To clamp a drill's shank, the user tightens an M3 × 30 hexagon screw by hand, at up to about 0.2 N m, and this knob is its grip. Taking the underside of the screw's head as datum, the head is 5.5 mm across flats and 2 mm high; a washer 9 mm across, with a spring below it, bears upward on the knob 5 mm below the datum, and a 3.5 mm upright rod can come within 11.5 mm of the screw's axis. Yearly need: 4,000, for a dusty workshop.

The rod leaves a radius of 11.5 − 1.75 = 9.75 mm, so the knob is 18.5 mm across and passes it by 0.5 mm. At that size a round rim would slip in dusty fingers; six deep hollows make lobes that they can push on.

ABS is moulded over the screw's head. The hexagon carries the torque, and plastic above and below holds the screw lengthwise. At the bottom of the hollows there is still about 3 mm between the hexagon's corners and the outside.

The lobed part is 6 mm high. A hub just under 10 mm across reaches 5 mm down the shank, where it meets the washer over its full face and steadies the screw. The top edge is rounded to 1.5 mm, and the sides have draft so that the knob leaves the mould.

The part in CadQuery (millimetres):

```python
"""Star knob."""

import math

import cadquery as cq

EASE = 0.8  # inside corners of castings and mouldings
SHANK_SCREW = 30
KNOB_HUB = 5
STAR = 6
STAR_D = 18.5
STAR_LOBES = 6


def turned(*points):
    """A half section of (radius, z), revolved."""
    return cq.Workplane("XZ").polyline(points).close().revolve(360, (0, 0, 0), (0, 1, 0))


def make_bolt(d, across, height, length):
    head = (
        cq.Workplane("XY")
        .polygon(6, across / math.cos(math.pi / 6))
        .extrude(height)
        .intersect(
            turned((0, 0), (0.47 * across, 0), (across / 2 + height, height / 2), (0.47 * across, height), (0, height))
        )
    )
    shank = cq.Workplane("XY").circle(d / 2).extrude(-length)
    return head.union(shank)


knob = (
    turned((0, -KNOB_HUB), (4.8, -KNOB_HUB), (5, 0), (STAR_D / 2, 0), (STAR_D / 2 - 0.1, STAR), (0, STAR))
    .faces(">Z")
    .edges()
    .fillet(1.5)
    # the corner between hub and star
    .edges(cq.selectors.BoxSelector((-5.1, -5.1, -0.1), (5.1, 5.1, 0.1), boundingbox=True))
    .fillet(EASE)
)

scallops = (
    cq.Workplane("XY")
    .polarArray(9.5, 180 / STAR_LOBES, 360, STAR_LOBES)
    .eachpoint(cq.Solid.makeCone(2.9, 3.2, STAR + 1))
)

result = knob.cut(scallops).cut(make_bolt(3, 5.5, 2, SHANK_SCREW))
```
